A robot's column, 100 of which are built a year, wants a smooth round cover from 272 to 1,590 mm above the floor. It wraps round four plates and hoops of 154.6 mm radius, and ends on both sides against a front panel's flanges, whose outer faces lie 95 mm from the middle plane. M3 threads wait in the hoops' edges: at bearings of ±150 degrees from the front at heights of 276, 758, 1,461 and 1,582 mm, and at ±54 degrees at the upper three, where the top two pairs also hold a display. The cover carries no load beyond a hand's push, and the whole robot is short of weight.

The hoops give the shape and the cover only has to follow them, so thickness is a matter of weight and dents. I take 1.2 mm 5052 sheet. The developed area is about 1.0 m², so it weighs 3.3 kg; 2 mm would add 2.2 kg.

The blank is a plain rectangle, cut by laser with all fourteen 3.4 mm holes, and then rolled to a 156 mm outside radius. That leaves 0.2 mm over the hoops, so the skin slides down from above and the screws draw it in.

It spans 284 degrees. Each edge stops 38 degrees from the front, 0.3 mm short of the panel's flange, so a small error in rolling doesn't make it bind. One piece from deck to top means no seam across the column and nothing to line up in painting. It is powder coated after rolling.

CAD program (build123d, mm):

```python
"""Column skin."""

from math import asin, cos, degrees, radians, sin
from build123d import *

DECK_Z = 272
COLUMN_R, SKIN_T, TOP_Z = 156, 1.2, 1590
PANEL_Y = 95
RIB_T = 8
RIB_ZS = (758, 1461)
SKIN_SCREW_FRONT, SKIN_SCREW_REAR = 54, 150  # bearings from +x
CAP_T = 4
TOP_PLATE_Z = TOP_Z - CAP_T - RIB_T
RADIAL = (45, 135, 225, 315)
CLEAR = {2.5: 2.9, 3: 3.4, 4: 4.5, 5: 5.5, 6: 6.6}


def polar(r, angle):
    return r * cos(radians(angle)), r * sin(radians(angle))


def half_section(*points):
    """Half section of a round piece on the XZ plane, from corners (diameter, z) or (diameter, z, chamfer)."""
    spots, outline = [Vector(p[0] / 2, p[1]) for p in points], []
    for k, point in enumerate(points):
        here, neighbours = spots[k], (spots[k - 1], spots[(k + 1) % len(spots)])
        outline += [here + (other - here).normalized() * point[2] for other in neighbours] if len(point) > 2 else [here]
    with BuildSketch(Plane.XZ) as section:
        with BuildLine():
            Polyline(*outline, close=True)
        make_face()
    return section.sketch


def ring_section(outside, bore, z0, z1, edge=0.0):
    """Half section of a plain ring, or of a disc if the bore is 0."""
    out, inner = (edge,) if edge else (), (edge,) if edge and bore else ()
    return half_section((bore, z0, *inner), (outside, z0, *out), (outside, z1, *out), (bore, z1, *inner))


def facing(point, way):
    """The mouth of a hole or the seat of a screw, with z pointing out of the work."""
    return Location(Plane(point, z_dir=way))


def round_about(d, z, angles=RADIAL):
    return [facing((*polar(d / 2, a), z), (*polar(1, a), 0)) for a in angles]


def cut(spots, *outline):
    """Takes the solid of this outline (diameter, z) out of the piece that is being built, at each spot."""
    tool = Solid.revolve(Face(Wire.make_polygon([(d / 2, 0, z) for d, z in outline])), 360, Axis.Z)
    add([spot * tool for spot in spots], mode=Mode.SUBTRACT)


def drill(spots, d, depth, above=0.0):
    cut(spots, (0, above), (d, above), (d, -depth), (0, -depth))


SKIN_GAP = degrees(asin((PANEL_Y + 0.3) / (COLUMN_R - SKIN_T)))  # the skin ends at this bearing, against the panel's flanges
FRONT_SCREWS, REAR_SCREWS = (SKIN_SCREW_FRONT, -SKIN_SCREW_FRONT), (SKIN_SCREW_REAR, -SKIN_SCREW_REAR)
FLOOR_SCREW_Z, TOP_SCREW_Z = DECK_Z + RIB_T / 2, TOP_PLATE_Z + RIB_T / 2
SKIN_SCREWS = [(FLOOR_SCREW_Z, REAR_SCREWS), (RIB_ZS[0], FRONT_SCREWS + REAR_SCREWS), (RIB_ZS[1], REAR_SCREWS), (TOP_SCREW_Z, REAR_SCREWS)]
CHEEK_SCREW_ZS = (RIB_ZS[1], TOP_SCREW_Z)

with BuildPart() as skin:
    revolve(ring_section(2 * COLUMN_R, 2 * (COLUMN_R - SKIN_T), DECK_Z, TOP_Z).rotate(Axis.Z, SKIN_GAP), Axis.Z, 360 - 2 * SKIN_GAP)
    for z, angles in SKIN_SCREWS + [(z, FRONT_SCREWS) for z in CHEEK_SCREW_ZS]:
        drill(round_about(2 * COLUMN_R, z, angles), CLEAR[3], 2 * SKIN_T)

result = skin.part
```
